- This piece stands between a marking robot's deck and its swivel caster, and passes the caster's load into the frame.
- Datum: the swivel axis, at the caster's flat top face; z up, y toward the nose.
- The deck's underside is at z = 33.5 mm. An M12 bolt runs down the axis from the deck into the caster.
- The frame's nose is a 25 mm cross tube of 6061, with its axis at y = 24.5, z = 21.
- Two 6 mm webs, 25 mm high, arrive from the sides between z = 8.5 and 33.5.
- Load: 240 N upward, 50 mm off the axis, and 130 N fore and aft applied 120 mm below the datum.
- Mud, water and salt.
- 300 a year.

The bolt needs a solid column to clamp, and deck, nose and webs need something to weld to. A round boss in 6061-T6 gives both: 32 mm across, 33.5 high, with a 13 mm bore for the M12. It is turned, because its two end faces must be parallel for the caster to stand upright.

Together the loads make 130 × 0.12 + 240 × 0.05 = 28 N m at the lower face. Round the 13 mm bore, a 32 mm section has about 3,100 mm³, so the stress is only 9 MPa. The diameter serves the welds more than the strength.

The nose tube overlaps the boss by 4 mm. I cope the side to the tube's 12.5 mm radius, which gives a seat about 18 mm high, so that a knock toward the nose presses metal on metal and not just on a bead. A kerb met nose first pushes the other way, off this seat; then the bead along the cope pulls, and the welds to deck and webs share the load. Between cope and bore 5.5 mm remains. The outer end edges have 0.5 mm chamfers.

The part in build123d (millimetres):

```python
"""Caster boss. Welded to the deck and, along its cope, to the nose, which takes the knock of a kerb."""

from build123d import *

LENGTH = 804
TUBE_D = 25
TYRE_D = 382
AXLE_Z = TYRE_D / 2
RAIL_RISE = 38  # rails above the axle
RAIL_Z = AXLE_Z + RAIL_RISE
LOOP_Y = -220
NOSE_Y = LOOP_Y + LENGTH - TUBE_D
CLEAR = {2.5: 2.9, 3: 3.4, 4: 4.5, 5: 5.5, 6: 6.6, 8: 9, 12: 13}  # clearance holes by thread
DECK_Z = RAIL_Z + TUBE_D / 2
BOSS_D, BOSS_H, BOSS_COPE = 32, 33.5, 4
CASTER_Y = NOSE_Y - TUBE_D / 2 - BOSS_D / 2 + BOSS_COPE
EDGE = 0.5  # lead-in chamfers
CASTER_TOP = DECK_Z - BOSS_H
ALONG_X = (0, 90, 0)


def half_section(*points):
    """The (radius, z) outline of a round piece."""
    with BuildSketch(Plane.XZ) as section:
        Polygon(*points, align=None)
    return section.sketch


def ring_section(bore, outside, z0, z1):
    return half_section((bore / 2, z0), (outside / 2, z0), (outside / 2, z1), (bore / 2, z1))


BOSS_COPE_AT = (0, NOSE_Y - CASTER_Y, RAIL_Z - CASTER_TOP)

with BuildPart() as boss:
    revolve(ring_section(CLEAR[12], BOSS_D, 0, BOSS_H), Axis.Z)
    chamfer(boss.edges().filter_by(GeomType.CIRCLE).group_by(SortBy.RADIUS)[-1], EDGE)
    with Locations(BOSS_COPE_AT):
        Cylinder(TUBE_D / 2, BOSS_D, rotation=ALONG_X, mode=Mode.SUBTRACT)

result = boss.part
```
